The soft belly of our animal figure needs a rib inside it, just ahead of the hind legs, so that the foam keeps its shape.

All heights are below the underside of the torso's two rails. These are 30 mm wide, with their middles 165 mm to each side of the centreline, and the rib is welded under them. At this place the foam's inside is a full oval: 212 mm from the centreline at its widest, about 21 mm down, and 228 mm deep at the middle. A 6 mm rod runs lengthwise along the belly's centre, with its top 221 mm down; the rib crosses above it and is welded to it.

It carries about 10 N of foam. Visitors' weight goes elsewhere. Make 20 a year, dry inside the skin.

With only foam to hold, this can be a single bent rod: 6 mm S235. Taken as a plain beam 420 mm long, it sags about 1 mm under 10 N at the middle.

It hangs like a U. Each end lies flat under its rail for 25 mm, which gives a weld along the rod instead of on its tip. From there it turns down and follows the foam's oval, with its outside 0.7 mm inside the foam at the widest place. About 60 mm down it presses up to 0.9 mm into the foam, which is soft and gives way.

Eight bends, all in one plane, approximate the oval, so the rod can be bent on a flat table and checked against a drawn outline. The tightest have a radius of 12 mm, twice the rod's thickness. The bottom stretch is straight and level, and rests on the lengthwise rod where the two are welded.

The model, in CadQuery:

```python
"""Groin hoop, drawn flat: x runs across the figure, and y upward. Heights count from the floor; the underside of the rails is at 835."""

import math
import cadquery as cq

ROOM = [(-722, 142, 858, 1004, 1182, 2.1, 2.2), (-680, 161, 839, 998, 1201, 2.1, 2.2), (-635, 173, 816, 985, 1211, 2.1, 2.2), (-585, 183, 770, 950, 1215, 2.2, 2.2),  # inside of the foam
        (-540, 193, 672, 905, 1218, 2.2, 2.3), (-480, 204, 600, 870, 1226, 2.2, 2.4), (-420, 214, 569, 850, 1229, 2.2, 2.4), (-300, 228, 550, 835, 1217, 2.2, 2.4),
        (-180, 236, 544, 825, 1170, 2.2, 2.4), (-50, 240, 543, 815, 1108, 2.2, 2.4), (100, 232, 558, 810, 1066, 2.3, 2.4), (250, 215, 595, 812, 1040, 2.3, 2.4),
        (400, 206, 641, 820, 1008, 2.4, 2.3), (550, 194, 679, 820, 966, 2.4, 2.2), (650, 168, 706, 818, 930, 2.3, 2.2), (715, 128, 734, 818, 902, 2.3, 2.1), (755, 66, 778, 822, 872, 2.3, 2)]
TUBE = 30
RAIL_X = 165
RAIL_Z = 850
RAIL_LOW = RAIL_Z - TUBE / 2
ROD_D = 6
ROD_BEND = 12
BELLY_HOOPS = (-270, 175, 290)
CHEST_HOOP_Z = 552
KEEL = [(168, 579, 0), (330, 621, 300), (440, 656, 0)]


def even(rows, count):
    """Rows at even steps, on curves that pass through the given ones and never overshoot them."""
    steps = [math.hypot(b[0] - a[0], max(abs(v - u) for u, v in zip(a[1:5], b[1:5]))) for a, b in zip(rows, rows[1:])]
    rates = [[(v - u) / h for u, v in zip(a, b)] for a, b, h in zip(rows, rows[1:], steps)]
    slopes = [rates[0], *([2 * p * q / (p + q) if p * q > 0 else 0 for p, q in zip(a, b)] for a, b in zip(rates, rates[1:])), rates[-1]]
    out = []
    for i in range(count):
        s, k = i * sum(steps) / (count - 1), 0
        while k < len(steps) - 1 and s > steps[k]:
            s, k = s - steps[k], k + 1
        t, h = s / steps[k], steps[k]
        out.append([(1 + 2 * t) * (1 - t) ** 2 * a + t * (1 - t) ** 2 * h * p + t * t * (3 - 2 * t) * b + t * t * (t - 1) * h * q for a, b, p, q in zip(rows[k], rows[k + 1], slopes[k], slopes[k + 1])])
    return out


def row_at(rows, where):
    return min(even(rows, 1500), key=lambda row: abs(row[0] - where))


def oval(turn, fullness):
    """A point of the unit superellipse."""
    c, s = math.cos(turn), math.sin(turn)
    r = (abs(c) ** fullness + abs(s) ** fullness) ** (-1 / fullness)
    return r * c, r * s


def beside(stringer, y, apart):
    """Height and slope, at y, of a line that runs so far above a stringer's middle."""
    (y0, z0, _), (y1, z1, _) = next((a, b) for a, b in zip(stringer, stringer[1:]) if a[0] <= y < b[0])
    return z0 + ((y - y0) * (z1 - z0) + apart * math.hypot(y1 - y0, z1 - z0)) / (y1 - y0), math.degrees(math.atan2(z1 - z0, y1 - y0))


def hoop_path(rows, y, foot_x, foot_z, crown_z=None, d=ROD_D):
    """Corners of a hoop that follows the inside of the foam, from one foot over its crown to the other."""
    _, half, bottom, mid, top, above, below = row_at(rows, y)
    crown_z = crown_z or round(top - 2 * d / 3)
    way, bottom, top = (1, bottom + 5, crown_z) if crown_z > foot_z else (-1, crown_z, top - 5)

    def spot(turn):
        high, n = (top - mid, above) if turn > 0 else (mid - bottom, below)
        u, v = oval(turn, n)
        return cq.Vector((half - 0.75 * d) * u, mid + high * v)

    start = min((k / 100 for k in range(-100, 100)), key=lambda turn: abs(spot(turn).y - foot_z))
    steps = [start + (way * math.pi / 2 - start) * k / 3 for k in range(4)]
    points, tangents = [spot(t) for t in steps], [(spot(t + way * 1e-4) - spot(t - way * 1e-4)).normalized() for t in steps]
    path = [(foot_x, foot_z, 0), (round(points[0].x), foot_z, ROD_BEND)]
    for k, (p, t, q, s) in enumerate(zip(points, tangents, points[1:], tangents[1:])):
        corner = p + t * ((q - p).cross(s).z / t.cross(s).z)
        room = min((corner - p).Length - (3 * ROD_BEND if k == 0 else 8), (corner - q).Length - 8)
        path.append((round(corner.x), round(corner.y) if k < 2 else crown_z, max(ROD_BEND, 10 * (room / math.tan(t.getAngle(s) / 2) // 10))))
    return path + [(-x, z, r) for x, z, r in path[::-1]]


def belly_hoop(k):
    return hoop_path(ROOM, BELLY_HOOPS[k], RAIL_X - 10, RAIL_LOW - ROD_D / 2, beside(KEEL, BELLY_HOOPS[k], ROD_D)[0] if k else CHEST_HOOP_Z)


path = belly_hoop(2)
d = ROD_D

corners = [cq.Vector(x, y) for x, y, _ in path]
line = cq.Workplane("XY").moveTo(*path[0][:2])
for a, b, c, (_, _, r) in zip(corners, corners[1:], corners[2:], path[1:]):
    before, after = (b - a).normalized(), (c - b).normalized()
    reach = r * math.tan(before.getAngle(after) / 2)  # from the corner to the ends of its bend
    bend_start, bend_end = b - before * reach, b + after * reach
    line = line.lineTo(bend_start.x, bend_start.y).tangentArcPoint((bend_end.x, bend_end.y), relative=False)
line = line.lineTo(*path[-1][:2]).wire()

rod = cq.Workplane("YZ", origin=(path[0][0], path[0][1], 0)).circle(d / 2).sweep(line)

result = rod
```
